This upright joins the fan frame of a small drone to the top of its mast, passing over the battery. Radii are from the fan axis and heights from the ground. Three 3 mm plates, with undersides at 154, 178 and 225 mm, have outward-open slots 3.2 mm wide from 57 mm radius. The mast fitting has a slot 3.2 mm wide and 8.2 mm high, centred at 380 mm height, between 10 and 18 mm radius. A wing support grips the outer edge at 66 mm radius, from 151 to 218 mm height, in a 3.2 mm channel 4.5 mm deep. The battery's top is at 364 mm, out to 35 mm radius. A hard landing pushes up with 36 N at the lowest plate, and the wing support pushes with about 7 N, mostly across the upright's plane. Each craft has two, so six are made a year.

The landing load lies in the rib's own plane, and every slot is 3.2 mm wide. A 3 mm plywood plate, laser-cut and painted, suits both. The three plates hold it against the wing support's push from the side.

The post runs from 53 to 66 mm radius. Three notches in its inner edge, 4 mm deep and 3.2 mm high, cross the plates' slots, so the rib slides in from outside and locks the plates at their heights. Behind each notch 9 mm of wood remains: 36 N / (9 × 3 mm) = 1.3 MPa of direct stress. Bending adds more, as the plate bears on the notch 6.5 mm inside the middle of that wood: 36 N × 6.5 mm / (3 × 9² / 6 mm³) = 5.8 MPa. Together that is 7.1 MPa, well under the 30 MPa or so that birch plywood bears along its face grain, which should run up the post. The arm is the weaker way: a load on its tenon acts 47.5 mm inside the same middle and makes 1.2 MPa per newton at the highest notch, so it bears about 25 N, not the whole 36 N. The straight mast is much stiffer and takes most of the weight at its top, so the arm's share stays well below that.

From the post an arm slopes inward to an 8 mm high tenon in the mast fitting. Its underside is at 369 mm over the battery, which leaves 5 mm. Where post and arm meet, both edges are rounded at 10 mm, since a sharp inner corner would start a crack there.

The model, in build123d:

```python
"""Rear rib. A post beside the duct and an arm to the mast's top; X outward, Y up.

Origin at the post's lower inner corner, 53 mm from the fan axis and 149 mm above the ground."""

from build123d import *

PLY = 3
SLOT = 3.2  # takes 3 mm plywood, with glue
LOWER_RING_Z = 154
UPPER_RING_Z = 178
RIB_R = (53, 66)
RIB_NOTCH_R = 57
RIB_Z = 149
RIB_ARM = ((66, 355), (38, 378), (18, 388), (18, 374), (21, 369), (35, 369), (53, 349))  # hollowed over the battery
TENON_R, TENON_Z = 10, (376, 384)
SHELF_Z = 225


def outline(points, origin=(0, 0)):
    """A polygon, drawn about origin."""
    with BuildSketch() as sketch:
        with BuildLine():
            Polyline(*[(x - origin[0], y - origin[1]) for x, y in points], close=True)
        make_face()
    return Sketch([face if face.normal_at().Z > 0 else -face for face in sketch.faces()])


def corners(sketch, *points):
    return [sketch.vertices().sort_by_distance((*p, 0))[0] for p in points]


def local(point, origin):
    return (point[0] - origin[0], point[1] - origin[1])


RIB_ORIGIN = (RIB_R[0], RIB_Z)

shoulder, (low, high) = RIB_ARM[2][0], TENON_Z
edge = [RIB_ORIGIN, (RIB_R[1], RIB_Z), *RIB_ARM[:3], (shoulder, high), (TENON_R + 0.6, high), (TENON_R, high - 0.6), (TENON_R, low + 0.6), (TENON_R + 0.6, low), (shoulder, low), *RIB_ARM[3:]]
with BuildPart() as rib:
    with BuildSketch() as sketch:
        add(outline(edge, RIB_ORIGIN))
        fillet(corners(sketch, local(RIB_ARM[0], RIB_ORIGIN), local(RIB_ARM[6], RIB_ORIGIN)), 10)
        fillet(corners(sketch, local(RIB_ARM[5], RIB_ORIGIN)), 2)
        with Locations(*[(0, z + PLY / 2 - RIB_Z) for z in (LOWER_RING_Z, UPPER_RING_Z, SHELF_Z)]):
            Rectangle(2 * (RIB_NOTCH_R - RIB_R[0]), SLOT, mode=Mode.SUBTRACT)
    extrude(amount=PLY / 2, both=True)

result = rib.part
```
